Where a motor's shaft leaves the dry box of a pool robot, a housing must hold its outer bearing and keep out water at 2.5 m. Measured from the motor's face, the box offers a 36 mm bore with its end face at 11.5 mm and four screw bosses on a 49.2 mm circle; the 8 mm shaft, fixed lengthwise by the motor, carries a 22 × 7 mm ball bearing at 23.5 mm, and two greased lip seals of 16 × 5 mm belong at 32.3 and 38.8 mm. A 14 mm hub turns from 45.5 mm on and wider parts from 48.5 mm, and on the track drives a hull wall's collar, whose bore widens from 22.2 mm at the wall, 44 mm out, to 23.2 mm at 34.6 mm and then flares to 26.7 mm at its tip, leans on the housing about 33 mm out. The bearing brings up to 180 N sideways at track speed, or runs at 3,000 rpm on the pump; 60,000 a year.

Bearing and seals must share one axis, so one piece holds them all. PBT with 30% glass is stiff and takes up little water, so its bores keep their size. It is moulded, but the bearing's seat is left with stock and bored to 22.01 mm, since a moulded bore would be neither round nor straight enough.

The seat is 0.8 mm longer than the bearing needs. The motor already fixes the shaft, and a second stop would load both bearings.

The two seals press in from opposite ends against a 1.5 mm web, with space for grease between them. The web clears the shaft by 0.6 mm.

A spigot centres the housing in the box's bore. Beside it, a groove 1.15 mm deep squeezes a 1.5 mm O-ring by 23%, under a 3 mm flange with four screw holes. Outside, the body steps down by a cone to a 22 mm nose. The collar leans on that cone, and the nose ends at 47 mm, clear of the wider turning parts.

The model, in build123d:

```python
"""Seal housing. The bearing's seat is moulded with stock, and bored."""

import math
from build123d import *

WALL = 3
DRAFT = 0.6
SMALL_CLEAR = 3.4
RING_TOP = 11.5
RING_IN = 36
RING_PCD = 49.2
O_RING = (38, 1.5)
BEARING, BEARING_AT, SEAL, SEAL_AT, NOSE_D, NOSE_TO = (8, 22, 7), 23.5, (8, 16, 5), (32.3, 38.8), 22, 47
BEARING_SEAT = 22.01
END_FLOAT = 0.8


def turned(outline, mode=Mode.ADD):
    """An outline (radius, height) turned about z."""
    add(Solid.revolve(Face(Wire.make_polygon([(r, 0, z) for r, z in outline])), 360, Axis.Z), mode=mode)


def post(d, z0, z1, taper=DRAFT, mode=Mode.ADD):
    """A round post or hole of diameter d at z0 that narrows toward z1."""
    r = d / 2 - abs(z1 - z0) * math.tan(math.radians(taper))
    turned([(0, z0), (d / 2, z0), (r, z1), (0, z1)], mode)


def hole(d, z0, z1, taper=0):
    post(d, z0, z1, taper, Mode.SUBTRACT)


stock = 0

spigot, seat, shoulder, face = RING_IN / 2 - 0.12, BEARING_SEAT / 2, BEARING_AT + BEARING[2] + END_FLOAT, RING_TOP + WALL
cord = (O_RING[0] + O_RING[1]) / 2
(first, second), lip, web = SEAL_AT, SEAL[1] / 2, SEAL[0] / 2 + 0.6  # the seals lie on either side of a web, with grease between
inside = [(NOSE_D / 2 - 2.5, NOSE_TO), (lip + 0.3, second + SEAL[2] + 1), (lip, second + SEAL[2]), (lip, second), (web, second), (web, first + SEAL[2]), (lip, first + SEAL[2]), (lip, first),
          (lip + 0.4, shoulder + 0.4), (seat - 1.8, shoulder + 0.4), (seat - 1.8, shoulder - stock), (seat - stock, shoulder - stock), (seat - stock, BEARING_AT - 0.5 + 2.3 * stock), (spigot - 2.6, face - 1.5), (spigot - 2.4, RING_TOP - 2)]
outside = [(spigot - 0.5, RING_TOP - 2), (spigot, RING_TOP - 1.5), (spigot, RING_TOP), (cord - 1.05, RING_TOP), (cord - 1.05, RING_TOP + 1.15), (cord + 1.05, RING_TOP + 1.15), (cord + 1.05, RING_TOP), (RING_PCD / 2 + 4.4, RING_TOP),
           (RING_PCD / 2 + 4.3, face), (spigot + 0.4, face), (seat + 3.2, BEARING_AT + 1), (seat + 3, shoulder + 1), (NOSE_D / 2 + 0.3, first + 2.5), (NOSE_D / 2, NOSE_TO - 0.6), (NOSE_D / 2 - 0.6, NOSE_TO)]
with BuildPart() as housing:
    turned(inside + outside)
    with PolarLocations(RING_PCD / 2, 4):
        hole(SMALL_CLEAR, RING_TOP, face)

result = housing.part
```
